At the bottom rear of a free-standing exhibit frame, this rail ties two 38.1 mm square posts whose centres are 1,930 mm apart, and it also carries the panel where the gallery's cables plug in. It lies against the posts' rear faces. At each post one M6 bolt comes through from the front inside a 9.5 mm sleeve, which must end against the rail's rearmost material. The panel, 1.9 mm thick, sits on the rail's rear face with two M4 screws 120 mm apart, centred 108 mm left of the rail's middle; their nuts go behind the panel. Pushes on the frame put up to 100 N along the rail. One is made a year, for dry indoor use.

A span of nearly 2 m with little load suits a thin square tube. I take 25.4 mm aluminium with a 1.2 mm wall: it weighs 0.6 kg and sags under 1 mm by its own weight. It is sawn to 1,968 mm, so its ends finish level with the posts' outer faces, and drilled in a jig.

The holes are stepped. At each post the front wall has a 9.6 mm hole that lets the sleeve in, and the rear wall only 6.6 mm, so the sleeve stops there and the bolt cannot flatten the tube. The panel's screws work in a similar way. A 7.5 mm hole in the front wall passes the 7 mm head, which then bears on the inside of the rear wall through a 4.5 mm hole. Short M4 screws therefore clamp one wall and the panel, and never squeeze the section.

CAD program (build123d, mm):

```python
"""Socket rail, drawn on end: z runs from its left end (seen from the frame's front) to its right end, its middle is at z = 984, and +x is its front."""

from typing import NamedTuple
from build123d import *

RIGHT, BACK, UP = Vector(1, 0, 0), Vector(0, 1, 0), Vector(0, 0, 1)
SIDES = (-1, 1)
ABOVE = (Align.CENTER, Align.CENTER, Align.MIN)
RAIL = 25.4
WALL = 1.5
CLEAR = {2: 2.4, 2.5: 2.9, 3: 3.4, 4: 4.5, 6: 6.6}  # ISO 273 clearance holes
CRUSH_HOLE = 9.6
HEAD_WAY = {4: 7.5, 6: 11}  # holes that let a screw's head through to bear on a tube's far wall
POST_X = 965
FRAME_WALL = 1.2
OVERHANG = 19
SOCKET_MID = -108
SOCKET_BOLTS = 120


class Drilled(NamedTuple):
    """A hole in a bar: its place along the bar, its size, its place across, and its axis; with a side (1 or -1), in that wall only."""
    at: float
    d: float = CLEAR[3]
    across: float = 0
    along: str = "X"
    side: int = 0
    tapped: bool = False


class Bar(NamedTuple):
    section: dict
    start: float
    end: float
    holes: list

    @property
    def length(self):
        return self.end - self.start


def box(w, h=None, wall=WALL):
    return {"type": "box", "w": w, "h": h or w, "wall": wall, "r": 0.4}


def stepped(at, d, wide, side, across=0, along="X"):
    """A screw's hole through a tube, opened up in the wall on one side."""
    return Drilled(at, CLEAR[d], across, along), Drilled(at, wide, across, along, side)


LONG_RAIL = Bar(box(RAIL, wall=FRAME_WALL), -POST_X - OVERHANG, POST_X + OVERHANG,
                [hole for s in SIDES for hole in stepped(s * POST_X, 6, CRUSH_HOLE, 1)])
SOCKET_RAIL = LONG_RAIL._replace(holes=[*LONG_RAIL.holes,
                                        *(hole for s in SIDES for hole in stepped(SOCKET_MID + s * SOCKET_BOLTS / 2, 4, HEAD_WAY[4], 1))])


def section_of(bar):
    """The stock section of a bar. An angle has its corner on the axis."""
    s = bar.section
    with BuildSketch() as section:
        if s["type"] == "tube":
            Circle(s["d"] / 2)
            Circle(s["d"] / 2 - s["wall"], mode=Mode.SUBTRACT)
        elif s["type"] == "angle":
            Rectangle(s["w"], s["wall"], align=Align.MIN)
            Rectangle(s["wall"], s["h"], align=Align.MIN)
        elif s["type"] == "box":
            RectangleRounded(s["w"], s["h"], s["r"])
            Rectangle(s["w"] - 2 * s["wall"], s["h"] - 2 * s["wall"], mode=Mode.SUBTRACT)
        else:
            Rectangle(s["w"], s["h"])
    return section.sketch


bar = SOCKET_RAIL

with BuildPart() as piece:
    extrude(section_of(bar), amount=bar.length, dir=UP)
    for hole in bar.holes:
        z = hole.at - bar.start
        at, axis = ((0, hole.across, z), RIGHT) if hole.along == "X" else ((hole.across, 0, z), BACK)
        with Locations(Plane(at, UP, axis * (hole.side or 1))):
            if hole.side:
                Cylinder(hole.d / 2, bar.section["h"], align=ABOVE, mode=Mode.SUBTRACT)
            else:
                Hole(hole.d / 2)

result = piece.part
```
